This plate carries one driven wheel and slides upright on rails. Datum: the axle's centre.

On the inner face:
- two rail blocks centred at x = ±84, 42 up, each with M5 threads at 32 × 50;
- a reducer with an 80 mm pilot, 4 long, and four M8 threads on a 100 mm circle at 45°.

On the outer face:
- a bearing housing with an 80 mm spigot, 10.7 long, and a 120 mm flange on the same four screws. The axle bearing is held endwise between pilot and housing;
- two spring seats at x = ±95, each with M8 threads 32 apart, 15 below the axle.

Two fixed feet, 40 wide at x = ±95, have their tops 42 below the axle; the plate must land on them after 15 mm of downward travel. Screws at x = ±135 must stay reachable past it.

The wheel's middle is 80 mm outside the outer face. It carries 910 N, at worst 2,830 N. 300 a year.

Reducer and bearing housing must share one axis, so both centre in a single 80 mm bore through the plate. Pilot and spigot together take 14.7 mm, which sets a 15 mm plate. Its thickness also fixes the bearing's end play, so both faces are machined after the S235 outline is laser-cut.

The worst wheel load acts 87.5 mm from mid-plate: 2,830 × 87.5 = 248 N m. At the lower row of block screws, with the bore and counterbores taken out, about 128 mm of width remains, and the stress is about 52 MPa.

The plate is 240 mm wide, which covers the rail blocks and leaves the screws at ±135 open. Its lower edge lies 27 mm below the axle, so it meets the feet after exactly 15 mm. Between the feet a round lobe of 62 mm radius backs the housing's flange.

The M5 heads sink into counterbores 4.5 mm deep. Small chamfers lead both pilots into the bore. Zinc plating finishes it.

The part in OpenSCAD (millimetres):

```openscad
// Wheel carrier.

$fn = 96;

CLEAR_5 = 5.5;
CLEAR_8 = 9;
COUNTERBORE_5 = [10, 4.5];  // for ISO 4762 heads: diameter, depth
WHEEL_D = 200;
AXLE_Z = WHEEL_D / 2;
REDUCER_PILOT = 80;
REDUCER_PCD = 100;
DROOP = 15;
TRACK_X = [74, 116];
GUIDE_W = 20;
RUNNER_HOLES = [32, 50];
RUNNER_Z = 142;
CARRIER_T = 15;
CARRIER_R = 62;
CARRIER_HALF = 120;
CARRIER_TOP = 178;
CORNER_R = 5;
LUG_T = 20;
FOOT_Z = 48;
SEAT_Z = 85;
SEAT_BOLT = 16;
GUIDE_X = TRACK_X[0] + GUIDE_W / 2;
ROD_X = (TRACK_X[0] + TRACK_X[1]) / 2;
FOOT_TOP = FOOT_Z + LUG_T / 2;

SIDES = [-1, 1];  // left, right
RUNNER_BOLTS = [  // from the axle
    for (s = SIDES, x = [-1, 1], y = [-1, 1])
        [s * GUIDE_X + x * RUNNER_HOLES[0] / 2,
         RUNNER_Z - AXLE_Z + y * RUNNER_HOLES[1] / 2]
];
SEAT_BOLTS = [
    for (s = SIDES, n = [-1, 1])
        [s * ROD_X + n * SEAT_BOLT, SEAT_Z - AXLE_Z]
];
REDUCER_BOLTS = [
    for (a = [45 : 90 : 315])
        REDUCER_PCD / 2 * [cos(a), sin(a)]
];
LEAD_IN = 0.8;

eps = 0.01;

module discs(points, diameter) {
    for (p = points)
        translate(p)
            circle(d = diameter);
}

// The axle is at the origin; y is upward. The lower edge ends the droop on the rod feet.
module carrier_outline() {
    low = FOOT_TOP + DROOP;
    translate([0, (low + CARRIER_TOP) / 2 - AXLE_Z])
        offset(r = CORNER_R)
            square([2 * (CARRIER_HALF - CORNER_R), CARRIER_TOP - low - 2 * CORNER_R], center = true);
    circle(r = CARRIER_R, $fn = 192);
}

module lead_in() {
    translate([0, 0, -eps])
        cylinder(r1 = REDUCER_PILOT / 2 + LEAD_IN + eps, r2 = REDUCER_PILOT / 2 - eps,
                 h = LEAD_IN + 2 * eps, $fn = 192);
}

module carrier() {
    difference() {
        linear_extrude(CARRIER_T)
            difference() {
                carrier_outline();
                circle(d = REDUCER_PILOT, $fn = 192);
                discs(concat(REDUCER_BOLTS, SEAT_BOLTS), CLEAR_8);
                discs(RUNNER_BOLTS, CLEAR_5);
            }

        // runner bolt heads
        translate([0, 0, CARRIER_T - COUNTERBORE_5[1]])
            linear_extrude(COUNTERBORE_5[1] + eps)
                discs(RUNNER_BOLTS, COUNTERBORE_5[0]);

        // pilot chamfers, both faces
        lead_in();
        translate([0, 0, CARRIER_T])
            mirror([0, 0, 1])
                lead_in();
    }
}

carrier();
```
